This part joins a drone's motor to the end of its arm. Origin: motor axis, at the arm's height; the arm lies towards -x.

The arm is an 18 mm tube ending at x = -38, with a 3 mm hole in its underside at x = -46 for a pin that sets its angle. The motor's 48 mm base sits at z = 12. It has a 17.95 mm pilot 1.5 mm deep, four M3 threads on a 25 mm circle at 45° to the arm, and four 13 × 7 mm air slots at radius 17, on the axes. Three 3 mm wires come down the slot nearest the arm and enter the tube. The shaft's end reaches down to z = 8.

A cover closes the underside at z = -12; its two 2.9 mm screws come from above at x = -27, y = ±15.

Thrust is 32 N, torque 0.68 N m. Cooling air must pass. Keep it light: we need 200 a year.

Thrust acts 56 mm from the middle of the tube's seat, so the joint sees 32 × 56 = 1.8 N m. A 36 mm long seat spreads that along the tube. I mill the mount from 6061-T6, from below, from above and from the arm's end, and drill the screw holes across the slit from one side.

The body is a shell 24 mm high, pocketed from below to a 3 mm deck and 2 mm side walls. That saves mass and leaves a room where the wires turn from the motor into the arm through a 15 mm bore. The pocket's back corners have 5.5 mm radii, so a 10 mm cutter can make them.

A 2.5 mm slit opens the top of the seat over its whole length, and two M3 screws at x = -50 and -42 draw it shut on the tube. The 3 mm pin hole from below sets the angle, so the motor stands upright.

The deck repeats the motor's four air slots and has an 18.05 mm hole for the pilot, through which the shaft's end also reaches.

CAD program (OpenSCAD, mm):

```openscad
// Motor mount.

$fn = 96;

EPS = 0.01;
CLEAR = 3.4;  // M3, ISO 273 medium
LEAD_IN = 0.4;  // chamfer of bores and spigots
ARM_D = 18;
ARM_END = 38;  // from the motor axis
PIN_D = 3;  // a spring pin from below, flush with the tube's bore, clocks the mount on the arm
MOUNT_R = 23;
MOUNT_H = 12;
MOUNT_BACK = 36;
MOUNT_WALL = 2;
MOUNT_DECK = 3;
NECK_W = 24;
NECK_END = 54;
NOSE_D = 22;
NOSE_END = 74;
MOUNT_FILLET = 5.5;
ARM_SEAT_D = ARM_D + 0.04;
WIRE_BORE_D = 15;
EAR_W = 14;
EAR_TOP = 18.5;
PINCH_XS = [-50, -42];
PINCH_Z = 15;
SLIT_W = 2.5;
SLIT_END = 31;
SLIT_FLOOR = 7;
PIN_X = -46;
MOTOR_SCREWS = [for (a = [45, 135, 225, 315]) 12.5 * [cos(a), sin(a)]];  // four M3 on a 25 mm circle
AIR_SLOT = [13, 7];  // cooling slots; the inner one passes the phase wires
AIR_SLOT_R = 17;
COVER_SCREWS = [[-27, -15], [-27, 15]];
PILOT_D = 18;


// Upright holes from z0 to z1, open at both ends.
module hole(d, z0, z1, at = [[0, 0]]) {
    for (p = at)
        translate([p[0], p[1], z0 - EPS])
            cylinder(d = d, h = z1 - z0 + 2 * EPS);
}

// A cylinder along x, from x0 to x1.
module bar(d, x0, x1) {
    translate([x0, 0, 0])
        rotate([0, 90, 0])
            cylinder(d = d, h = x1 - x0);
}

// The chamfer at the mouth of a bore along x.
module lead_in(d, x, size = LEAD_IN) {
    translate([x - EPS, 0, 0])
        rotate([0, 90, 0])
            cylinder(r1 = d / 2 + size + EPS, r2 = d / 2, h = size + EPS);
}

// Square at the back, with fillets where the neck meets it.
module mount_outline() {
    offset(r = -MOUNT_FILLET)
        offset(delta = MOUNT_FILLET) {
            circle(MOUNT_R);
            translate([-MOUNT_BACK, -MOUNT_R])
                square([MOUNT_BACK, 2 * MOUNT_R]);
            translate([-NECK_END, -NECK_W / 2])
                square([NECK_END, NECK_W]);
        }
}

// The pocket under the motor.
module mount_room() {
    r = MOUNT_R - MOUNT_WALL;
    back = MOUNT_BACK - MOUNT_WALL;
    hull() {
        circle(r);
        for (side = [-1, 1])
            translate([MOUNT_FILLET - back, side * (r - MOUNT_FILLET)])
                circle(MOUNT_FILLET);
    }
}

module air_slots() {
    for (a = [0, 90, 180, 270])
        rotate(a)
            hull()
                for (side = [-1, 1])
                    translate([AIR_SLOT_R, side * (AIR_SLOT[0] - AIR_SLOT[1]) / 2])
                        circle(d = AIR_SLOT[1]);
}

module slit() {
    hull()
        for (x = [-NOSE_END - SLIT_W, -SLIT_END])
            translate([x, 0])
                circle(d = SLIT_W);
}

difference() {
    union() {
        translate([0, 0, -MOUNT_H])
            linear_extrude(2 * MOUNT_H)
                mount_outline();
        bar(NOSE_D, -NOSE_END, -NECK_END + EPS);
        translate([-NECK_END, -EAR_W / 2, MOUNT_H - EPS])
            cube([NECK_END - ARM_END, EAR_W, EAR_TOP - MOUNT_H + EPS]);
    }

    translate([0, 0, -MOUNT_H - EPS])
        linear_extrude(2 * MOUNT_H - MOUNT_DECK + EPS)
            mount_room();

    bar(ARM_SEAT_D, -NOSE_END - EPS, -ARM_END);
    lead_in(ARM_SEAT_D, -NOSE_END);
    bar(WIRE_BORE_D, -ARM_END - EPS, -ARM_END + 2 * MOUNT_FILLET);

    // From z = SLIT_FLOOR up, the slit clears the neck and parts the ears.
    translate([0, 0, SLIT_FLOOR])
        linear_extrude(EAR_TOP)
            slit();

    for (x = PINCH_XS)
        translate([x, 0, PINCH_Z]) {
            rotate([90, 0, 0])
                cylinder(d = CLEAR, h = EAR_W / 2 + EPS);
            rotate([-90, 0, 0])
                cylinder(d = 3, h = EAR_W / 2 + EPS);
        }

    hole(PIN_D, -MOUNT_H, 0, [[PIN_X, 0]]);
    linear_extrude(MOUNT_H + EPS)
        air_slots();
    hole(PILOT_D + 0.05, 0, MOUNT_H);
    hole(CLEAR, 0, MOUNT_H, concat(MOTOR_SCREWS, COVER_SCREWS));
}
```
